- Long side member of a small robot, between two wheel drives and three cross members. 2,000 a year.
- Datum: outer top edge at mid-length.
- Cross members lie on top at 0 and ±137.5 mm, each 25 mm wide. Each has four M4 screws in a 14 mm square, centred 13.6 mm inboard, with 7 mm nuts below.
- Gearboxes, 37 mm across, bear on its inner side. Shafts are at ±130 mm, 19.5 mm down; each gearbox is centred 7 mm lower.
- Gearbox face: 12 mm boss round the shaft. M3 threads lie ±7.75 mm along and 6.4 mm above the shaft, ±15.5 mm and 7 mm below, ±7.75 mm and 20.4 mm below. M3 × 6 screws may enter 3 mm.
- A later version adds a drive at 0.
- Each wheel, 38.5 mm outboard, brings 1.8 N·m, 16.9 N up and 11.4 N sideways 84.5 mm down.
- Dry, dusty rooms.

Everything bolts to either a top face or an upright one, so stock angle does the job without forming. I use 6063-T6, 30 × 30 × 3 mm, sawn to 300 mm, drilled in both legs from one datum and anodised.

- **3 mm web:** an M3 × 6 screw then enters the gearbox by its 3 mm limit. The outer nuts lie 0.1 mm from the web and can't turn.
- **30 mm leg:** it reaches the upper four gearbox threads and leaves at least 1.5 mm below the lower holes. The last two threads lie beyond its edge, and four screws are enough: 1.8 N·m puts at most 39 N on each.
- **300 mm length:** it covers the gearboxes, which end at ±148.5 mm.
- **Openings:** 12.3 mm centres each boss. Screw holes are 3.4 mm at the ends and 4 mm at the empty middle seat. Two spare holes lie 44 mm either side of it.

A wheel bends the web at the upper screws by 16.9 × 40 + 11.4 × 71 = 1,490 N·mm. Spread over the gearbox's 37 mm width, less two 3.4 mm holes, that is about 33 MPa.

The model, in CadQuery:

```python
"""Side rail. Equal angle; the origin is the middle of its outer top edge, the flange runs to -y."""

from math import cos, radians, sin
import cadquery as cq

WHEELBASE = 260
RAIL_L = 300
RAIL_LEG = 30
RAIL_T = 3
AXLE_DROP = 19.5  # from the rail's top to the wheel axes
BAR_W = 25
BAR_PITCH = (RAIL_L - BAR_W) / 2
LAP_PITCH = 14  # four screws in a square at each lap
FRAME_NUT = (4, 7, 3.2)  # thread, across flats, height
NUT_PLAY = 0.1  # the outer nuts lie with a flat along the web, which keeps them from turning
LAP_INSET = RAIL_T + NUT_PLAY + (FRAME_NUT[1] + LAP_PITCH) / 2  # from the web's outside to the middle of the square
LAP_HOLE = 4.3
SEAT_HOLE = 12.3  # centres the gearbox's boss
MOUNT_HOLE = 3.4  # ISO 273 for M3, at the two end seats
WEB_HOLE = 4  # the empty middle seat and the spare holes
SEAT_SCREWS = (0, 60, 120, 180)  # the upper four of the gearbox's six threads, at all three seats
WEB_SPARE = 44  # to each side of the middle seat
BOLT_CIRCLE = 31
SHAFT_OFFSET = 7


def polar(radius, angle):
    return radius * cos(radians(angle)), radius * sin(radians(angle))


SEAT_X = (-WHEELBASE / 2, 0, WHEELBASE / 2)
BAR_X = (-BAR_PITCH, 0, BAR_PITCH)
LAP_SQUARE = [(i * LAP_PITCH / 2, j * LAP_PITCH / 2) for i in (-1, 1) for j in (-1, 1)]
SEAT_HOLES = [(x, y - SHAFT_OFFSET) for x, y in (polar(BOLT_CIRCLE / 2, angle) for angle in SEAT_SCREWS)]
MOUNT_HOLES = [(end * WHEELBASE / 2 + x, y) for end in (-1, 1) for x, y in SEAT_HOLES]  # from the middle seat
SPARE_HOLES = [(-WEB_SPARE, 0), *SEAT_HOLES, (WEB_SPARE, 0)]

rail = (
    cq.Workplane("YZ")
    .polyline(
        [
            (0, 0),
            (-RAIL_LEG, 0),
            (-RAIL_LEG, -RAIL_T),
            (-RAIL_T, -RAIL_T),
            (-RAIL_T, -RAIL_LEG),
            (0, -RAIL_LEG),
        ]
    )
    .close()
    .extrude(RAIL_L / 2, both=True)
)
rail = (
    rail.copyWorkplane(cq.Workplane("XY"))
    .pushPoints([(bar + x, y - LAP_INSET) for bar in BAR_X for x, y in LAP_SQUARE])
    .hole(LAP_HOLE, RAIL_T)
)
rail = (
    rail.copyWorkplane(cq.Workplane("XZ", origin=(0, 0, -AXLE_DROP)))
    .pushPoints([(x, 0) for x in SEAT_X])
    .circle(SEAT_HOLE / 2)
    .pushPoints(MOUNT_HOLES)
    .circle(MOUNT_HOLE / 2)
    .pushPoints(SPARE_HOLES)
    .circle(WEB_HOLE / 2)
    .cutBlind(RAIL_T)
)

result = rail
```
